This housing is a robot's forearm; measured from the elbow axis (x forward, y left, z up), the elbow reducer seats at y = -140 (316 mm pilot, 24 M12 on a 172 mm radius), its motor at y = 100 (180 mm pilot, four M12 on a 215 mm circle), and the wrist at x = 558, z = -55 (184 mm pilot, twenty M10 on a 106 mm radius). Three wrist motors stand behind at z = 95, -55 and -205, the outer two at x = -226 and the middle one at -246 (110 mm pilots, four M8 on 130 mm circles); they drive nested shafts in a 50 mm tube along z = -55, the outer two through 25 mm belts that need dry room and access. The wrist bends the front end with 6 kN m, the elbow drive peaks at 13 kN m, the weight hangs on the arm below, and 400 a year are needed. The housing also carries the elbow's two stop buffers, back to back on a lug at y = -226, 314 mm from the elbow axis and 18° above forward (M8, 50 kN each), the motor leads' conduit clamp on top at x = 322, z = 127 (two M8, 84 mm apart), and an M8 gauge cartridge for the elbow's zero at x = 101, z = -218.

Six drive faces on four sides, with shafts and belts inside, make this a cored casting. A356 in sand keeps it light, since the arm below has to lift it, and 400 a year suits sand moulds. Walls are 12 mm, and the seats carry 3.5 mm or more of stock for milling.

The body is nearly rectangular at the rear, to take the column of motors, and blends into a round tube at the wrist. Just behind the wrist joint the tube is 228 mm across: 6 kN m on 418 cm³ gives 14 MPa.

A 22 mm bulkhead crosses the inside at x = -148. It carries the rear bearing of the 50 mm tube and closes off a belt room 64 mm long, for two belts side by side. A 52 × 330 mm window in the flank opens that room for fitting and changing belts. The front belt's edge runs at x = -153 and can wander 1 mm between its pulley's flanges. With 4 mm of milling stock all over the bulkhead, the cast skin would stand 1 mm from that edge, and the belt could rub. So only the bearing's seat has stock, on a 100 mm pad; the rest is cast at x = -148, 5 mm from the belt and 3 mm from its pulley's flange, and isn't milled.

The outer motors' pilot bores are oblong by 2 mm each way, so the motors slide to tension their belts.

CAD program (CadQuery, mm):

```python
"""Arm housing."""

import math
import cadquery as cq

WRIST_DROP = 55
STOCK = 4  # machining stock on castings
LEAD = 0.8  # lead-in chamfers
PITCH = {4: 0.7, 6: 1, 8: 1.25, 10: 1.5, 12: 1.75}
POINT = math.tan(math.radians(20))  # the cone of a carbide drill, per radius
ARM_WALL, ARM_REAR, REAR_WALL, ARM_END, TUBE_R = 12, -226, 14, 558, 116
ARM_ROWS = [(-220, 82, -274, 232, 10), (-110, 83, -252, 220, 9), (0, 87, -222, 200, 7), (110, 103, -196, 172, 4.6), (220, 119, -184, 136, 3.1),
            (330, 125, -180, 100, 2.4), (440, 122, -176, 74, 2.05), (540, 114, -169, 59, 2)]
ELBOW_Y, ELBOW_MOTOR_Y, ELBOW_WALL_Y = -140, 100, -44
MOTOR_PITCH, MIDDLE_PAD = 150, 20
A3_MOTOR_PAD, A5_MOTOR_PAD, REAR_PLATE, REAR_PLATE_Z, ARM_FRONT_R = (198, 198, 22), (130, 130, 12), (172, 522, 22), -22, TUBE_R + 2
BULKHEAD_X, BULKHEAD_T = -148, 22
WINDOW_X, WINDOW_Y, WINDOW_W, WINDOW_H = -178, 88, 52, 330
LUG_R, LUG_ANGLE, LUG_L, LUG_W, LUG_Y, LUG_BUFFER_OUT = 306, 18, 72, 44, -226, 8
LUG_BRACE, LUG_BRACE_T = [(0, 40), (0, 190), (-22, 190), (-165, 116), (-165, 40)], 50  # under the lug, down to the housing's flank
A3_GAUGE_R, A3_GAUGE_ANGLE, A3_GAUGE_L = 240, -65, 60
TOP_CLAMP = (322, 0, 127)
ROOT_PILOT = 184
OUTER_TUBE_D = 50
MOTOR_SLIDE = 2  # the outer wrist motors slide so far either way to tension their belts


class Reducer:
    """A cycloidal reducer on its mounting face: pilot and flange radius, depth behind the face, and its case bolts."""

    def __init__(self, pilot, flange, back, bolt_r, bolts):
        self.pilot = pilot
        self.flange = flange
        self.back = back
        self.bolt_r = bolt_r
        self.bolts = bolts


class Motor:
    def __init__(self, pilot, pcd):
        self.pilot = pilot
        self.pcd = pcd


ELBOW = Reducer(158, 185, 78, 172, 24)
ROLL = Reducer(95, TUBE_R, 10, 106, 20)
BIG_MOTOR = Motor(180, 215)
SMALL_MOTOR = Motor(110, 130)


def facing(way, x=0, y=0, z=0):
    """The plane through a point that looks along an axis, such as "-y"."""
    normal = tuple((way[1] == axis) * (1 if way[0] == "+" else -1) for axis in "xyz")
    return cq.Plane((x, y, z), (0, 1, 0) if way[1] == "x" else (1, 0, 0), normal)


def polar(r, angle):
    return r * math.cos(math.radians(angle)), r * math.sin(math.radians(angle))


def circle_of(r, count, start=0):
    return [polar(r, start + 360 * k / count) for k in range(count)]


def radial(plane, r, angle, height):
    """The plane that touches a cylinder about the given plane's normal."""
    c, s = polar(1, angle)
    return cq.Plane(plane.toWorldCoords((r * c, r * s, height)), plane.zDir, plane.xDir * c + plane.yDir * s)


def beside(plane, u, v, turn=0):
    c, s = polar(1, turn)
    return cq.Plane(plane.toWorldCoords((u, v, 0)), plane.xDir * c + plane.yDir * s, plane.zDir)


def raised(plane, height):
    return cq.Plane(plane.toWorldCoords((0, 0, height)), plane.xDir, plane.zDir)


def upright(plane):
    """The plane that holds the given plane's x axis and its normal."""
    return cq.Plane(plane.origin, plane.xDir, plane.yDir * -1)


def figure(size, height=0, grow=0):
    """A circle, or a rectangle (width, height, corner radius)."""
    if not isinstance(size, tuple):
        sketch = cq.Sketch().circle(size / 2 + grow)
    elif size[1] == 2 * size[2]:
        sketch = cq.Sketch().slot(size[0] - size[1], size[1] + 2 * grow)
    else:
        sketch = cq.Sketch().rect(size[0] + 2 * grow, size[1] + 2 * grow).vertices().fillet(size[2] + grow)
    return sketch.moved(cq.Location((0, 0, height)))


def prism(size, low, high, plane):
    """Extrudes a figure between two heights over the plane."""
    return cq.Workplane(plane).placeSketch(figure(size, low)).extrude(high - low)


def drafted(size, root, tip, plane, draft=2):
    """A boss that has its size at the tip and grows toward its root."""
    grow = abs(tip - root) * math.tan(math.radians(draft))
    return cq.Workplane(plane).placeSketch(figure(size, root, grow), figure(size, tip)).loft(ruled=True)


def turned(profile, plane):
    """Revolves corners (r, z) about the plane's normal."""
    return cq.Workplane(upright(plane)).polyline(profile).close().revolve(360, (0, 0, 0), (0, 1, 0))


def band(r0, r1, z0, z1):
    return [(r0, z0), (r1, z0), (r1, z1), (r0, z1)]


def oval(x, y0, y1, z0, z1, fullness, mid):
    """A section across x, widest at height mid: fullness 2 is an ellipse, 10 nearly a rectangle."""
    points = []
    for k in range(40):
        c, s = polar(1, 9 * k - 90)
        r = (abs(c) ** fullness + abs(s) ** fullness) ** (-1 / fullness)
        points.append(cq.Vector(x, (y0 + y1) / 2 + (y1 - y0) / 2 * r * c, mid + (z1 - mid if s > 0 else mid - z0) * r * s))
    return cq.Wire.assembleEdges([cq.Edge.makeSpline(points, periodic=True, parameters=list(range(41)))])


def blended(rows):
    """Rows with one more on the curve between each two, so that a loft through them doesn't bulge."""
    ends = [tuple(2 * a - b for a, b in zip(*pair)) for pair in (rows[:2], rows[:-3:-1])]
    padded, out = [ends[0], *rows, ends[1]], [rows[0]]
    for four in zip(padded, padded[1:], padded[2:], padded[3:]):
        out += [tuple((9 * (b + c) - a - d) / 16 for a, b, c, d in zip(*four)), four[2]]
    return out


def blend(body, feature, radius):
    """Joins a feature to the body and fillets the seam between them."""
    known = cq.Compound.makeCompound(body.edges().vals() + feature.edges().vals())

    def is_seam(edge):
        points = [edge.positionAt(t) for t in (0.3, 0.5, 0.7)]
        return any(cq.Vertex.makeVertex(*p.toTuple()).distance(known) > 0.01 for p in points)

    return body.union(feature).edges().filter(is_seam).fillet(radius)


def drilled(plane, spots, d, depth):
    """Holes that go in against the plane's normal; depth is the full diameter's."""
    r = d / 2
    profile = [(0, 1), (r, 1), (r, -depth), (0, -depth - r * POINT)]
    return [turned(profile, beside(plane, *spot)) for spot in spots]


def tapped(plane, spots, d, depth, pitch=0, core_depth=0):
    """Tapped holes; depth is the thread's, and core_depth the drilled depth, where it goes on."""
    lead = pitch or PITCH[d]
    core_r = round(d - lead, 1) / 2
    end = core_depth or depth + 3 * lead
    profile = [(0, 1), (d / 2, 1), (d / 2, -depth), (core_r, -depth), (core_r, -end), (0, -end - core_r * POINT)]
    return [turned(profile, beside(plane, *spot)) for spot in spots]


def seat(plane, size, depth=0, above=0, lead=0):
    """A milled face, bore or pocket: size is a diameter or (width, height, corner radius). Metal stands above the plane."""
    if isinstance(size, tuple):
        return prism(size, -depth, above + 1, plane)
    r, top = size / 2, above + 1
    mouth = [(r, -lead), (r + lead, 0), (r + lead, top)] if lead else [(r, top)]
    return turned([(0, top), (0, -depth), (r, -depth), *mouth], plane)


def faced(plane, size, stock=STOCK):
    """A cast face that is milled."""
    return seat(plane, size, above=stock)


def bored(plane, d, depth):
    """A cored bore that is milled to size."""
    return seat(plane, d, depth, lead=LEAD)


def cored(plane, d, depth, floor=True):
    """The room of a bore in a casting, less its stock."""
    return prism(d - 2 * STOCK, -depth + STOCK * floor, STOCK + 1, plane)


def oil_port(plane, wall):
    """M16 x 1.5, for a DIN 906 plug."""
    return tapped(plane, CENTRE, 16, 15, 1.5, wall)


def gauge_port(plane, wall):
    return tapped(plane, CENTRE, 8, 13, core_depth=max(wall + 1, 17))


def case_bolts(reducer):
    return circle_of(reducer.bolt_r, reducer.bolts, 180 / reducer.bolts)


def motor_bolts(motor):
    return circle_of(motor.pcd / 2, 4, -45)


CENTRE = [(0, 0)]
CLAMP_BOLTS = [(-42, 0), (42, 0)]
PILOT_L = 16
A3_CASE, A3_MOTOR = facing("-y", y=ELBOW_Y), facing("+y", y=ELBOW_MOTOR_Y)
ARM_FRONT, BULKHEAD = facing("+x", ARM_END, 0, -WRIST_DROP), facing("-x", BULKHEAD_X, 0, -WRIST_DROP)
WRIST_MOTOR_SEATS = {axis: facing("-x", ARM_REAR - MIDDLE_PAD * (row == 0), 0, row * MOTOR_PITCH - WRIST_DROP) for axis, row in (("A4", 1), ("A5", 0), ("A6", -1))}
WINDOW = facing("+y", WINDOW_X, WINDOW_Y, -WRIST_DROP)
BELT_COVER = (WINDOW_W + 40, WINDOW_H + 40, 14)
WINDOW_BOLTS = [(u * (WINDOW_W / 2 + 11), v * WINDOW_H / 2) for u in (-1, 1) for v in (-1, 0, 1)]
TOP_CLAMP_SEAT = facing("+z", *TOP_CLAMP)
LUG = beside(facing("-y"), *polar(LUG_R, LUG_ANGLE), LUG_ANGLE)
LUG_SEATS = [radial(beside(LUG, LUG_BUFFER_OUT, 0), LUG_W / 2, angle, -LUG_Y) for angle in (90, -90)]
LUG_CLIP_SEAT = beside(radial(LUG, LUG_L / 2, 0, -LUG_Y), 0, -8, -90)
ELBOW_POCKET, ELBOW_SEAL = ELBOW.back + 4, (45, 62, 8)
REAR_BEARING = (OUTER_TUBE_D, 72, 12)
RETAINER_D = 100
RETAINER_BORE = 66
RETAINER_BOLTS = circle_of(45, 3, 60)
ARM_GAUGE, ARM_PORT = beside(facing("+y", y=ELBOW_Y + A3_GAUGE_L / 2), *polar(A3_GAUGE_R, -A3_GAUGE_ANGLE)), radial(A3_CASE, ELBOW.flange + 1, 90, -26)
ARM_TOOLING = drilled(facing("-y", y=-85), [(-186, 96), (-178, -200)], 6.6, 32)  # they hold the casting on the machine and are plugged afterwards


def pilot_seat(plane, slides):
    """The bore for a wrist motor's pilot; it is oblong where the motor slides."""
    pilot = SMALL_MOTOR.pilot
    return seat(beside(plane, 0, 0, 90), (pilot + 2 * MOTOR_SLIDE, pilot, pilot / 2), 20) if slides else bored(plane, pilot, 40)


POCKET_FLOOR = raised(A3_CASE, -ELBOW_POCKET)
ARM_CUTS = [
    faced(A3_CASE, 380), bored(A3_CASE, 2 * ELBOW.pilot, PILOT_L + 4), faced(POCKET_FLOOR, 2 * ELBOW.pilot - STOCK),
    seat(POCKET_FLOOR, ELBOW_SEAL[1], ELBOW_SEAL[2], lead=LEAD), seat(raised(POCKET_FLOOR, -16), 50, above=8),
    *tapped(A3_CASE, case_bolts(ELBOW), 12, 26),
    faced(A3_MOTOR, (208, 208, 22)), bored(A3_MOTOR, BIG_MOTOR.pilot, 40), *tapped(A3_MOTOR, motor_bolts(BIG_MOTOR), 12, 24),
    faced(WINDOW, (100, 380, 14)), *tapped(WINDOW, WINDOW_BOLTS, 6, 12),
    faced(ARM_FRONT, 250, stock=6), seat(ARM_FRONT, ROOT_PILOT, 6, lead=LEAD), *tapped(ARM_FRONT, case_bolts(ROLL), 10, 24),
    faced(BULKHEAD, RETAINER_D + 2, stock=24), seat(BULKHEAD, REAR_BEARING[1], REAR_BEARING[2], lead=LEAD),
]
for row, plane in zip((1, 0, -1), WRIST_MOTOR_SEATS.values()):
    ARM_CUTS += [
        faced(beside(plane, 0, -20 * row), (260, 200 if row else 170, 40)),
        pilot_seat(plane, row),
        *tapped(plane, motor_bolts(SMALL_MOTOR), 8, 21),
    ]
ELBOW_BARREL = [(0, STOCK), (ELBOW.flange - 1, STOCK), (ELBOW.flange - 1, ELBOW_Y - ELBOW_WALL_Y + 30), (ELBOW.pilot + 10, ELBOW_Y - ELBOW_WALL_Y), (0, ELBOW_Y - ELBOW_WALL_Y)]
ARM_JIG = [
    *[hole for plane in LUG_SEATS for hole in tapped(plane, CENTRE, 8, 15)],
    *tapped(TOP_CLAMP_SEAT, CLAMP_BOLTS, 8, 15),
    *gauge_port(ARM_GAUGE, A3_GAUGE_L),
    *oil_port(ARM_PORT, 30),
    *tapped(LUG_CLIP_SEAT, CENTRE, 6, 13),
    *tapped(BULKHEAD, RETAINER_BOLTS, 4, 10),
]


def arm_loft(wall):
    sections = [oval(x, wall - w, w - wall, z0 + wall, z1 - wall, n, -WRIST_DROP) for x, w, z0, z1, n in blended(ARM_ROWS)]
    return cq.Workplane(obj=cq.Solid.makeLoft(sections))


def arm_room(width, start, end):
    return arm_loft(ARM_WALL).intersect(prism((width, 700, 10), start, end, facing("+x")))


def arm_housing_casting():
    arm = arm_loft(0)
    arm = blend(arm, turned(band(0, ELBOW.flange + 1, ELBOW_Y + 20, STOCK), beside(A3_CASE, 0, 0, 180)), 14)
    arm = blend(arm, drafted(A3_MOTOR_PAD, -36, STOCK, A3_MOTOR), 6)
    arm = (
        arm.union(turned([(0, -50), (TUBE_R - 8, -50), (ARM_FRONT_R, -30), (ARM_FRONT_R, STOCK), (0, STOCK)], ARM_FRONT))
        .union(prism(REAR_PLATE, ARM_REAR - STOCK, ARM_REAR + 18, facing("+x", z=REAR_PLATE_Z)))
        .union(drafted(A5_MOTOR_PAD, -MIDDLE_PAD, STOCK, WRIST_MOTOR_SEATS["A5"]))
    )
    arm = blend(arm, drafted(BELT_COVER, -24, STOCK, WINDOW), 4)
    arm = blend(arm, prism((LUG_L, LUG_W, 8), 20, 24 - LUG_Y, LUG), 12)

    rib = (
        cq.Workplane(upright(beside(facing("-y"), 0, 0, LUG_ANGLE)))
        .polyline([(170, 20), (LUG_R, 20), (LUG_R, 172), (250, 172), (170, 120)]).close()
        .extrude(10, both=True)
    )
    brace = cq.Workplane(cq.Plane(LUG.origin, LUG.yDir, LUG.xDir)).polyline(LUG_BRACE).close().extrude(LUG_BRACE_T / 2, both=True)
    arm = (
        arm.union(rib)
        .union(brace)
        .union(drafted((80, 30, 14), -A3_GAUGE_L / 2, -2, beside(A3_CASE, *polar(A3_GAUGE_R - 25, A3_GAUGE_ANGLE), A3_GAUGE_ANGLE)))
        .union(drafted(22, -4, A3_GAUGE_L / 2, beside(A3_CASE, *polar(A3_GAUGE_R, A3_GAUGE_ANGLE))))
        .union(drafted((112, 36, 18), -56, 0, TOP_CLAMP_SEAT, draft=5))
        .cut(arm_room(400, BULKHEAD_X + BULKHEAD_T, ARM_END - 40))
        .union(prism((116, 414, 50), ARM_REAR + REAR_WALL, BULKHEAD_X, facing("+x", z=4 - WRIST_DROP)))
        .cut(prism((116, 400, 56), ARM_REAR + REAR_WALL, BULKHEAD_X, facing("+x", z=2 - WRIST_DROP)))
        .cut(arm_room(124, ARM_REAR + REAR_WALL, BULKHEAD_X))  # the bulkhead's skin stays clear of the front belt
        .union(drafted(RETAINER_D, -4, STOCK, BULKHEAD))  # stock for the rear bearing's seat alone
        .union(turned(ELBOW_BARREL, A3_CASE))
        .union(drafted(A3_MOTOR_PAD, -36, STOCK, A3_MOTOR))
        .cut(cored(A3_CASE, 2 * ELBOW.pilot, ELBOW_POCKET))
        .cut(turned(band(ELBOW.pilot - 18, ELBOW.pilot + 6, -ELBOW_POCKET - 2, -PILOT_L), A3_CASE))  # the oil's way round the reducer
        .cut(cored(A3_MOTOR, BIG_MOTOR.pilot, 40, floor=False))
        .cut(prism(ROOT_PILOT - 16, -45, STOCK, ARM_FRONT))
        .cut(prism((WINDOW_W, WINDOW_H, 14), -60, STOCK, WINDOW))
        .cut(prism(RETAINER_BORE - 1, -BULKHEAD_T - 1, STOCK, BULKHEAD))
    )
    for axis, plane in WRIST_MOTOR_SEATS.items():
        arm = arm.cut(cored(plane, SMALL_MOTOR.pilot, 40 if axis == "A5" else 20, floor=False))
    return arm


cuts = [tool.val() for tool in (*ARM_TOOLING, *ARM_CUTS, *ARM_JIG)]
result = cq.Workplane(obj=arm_housing_casting().val().cut(*cuts).clean())
```
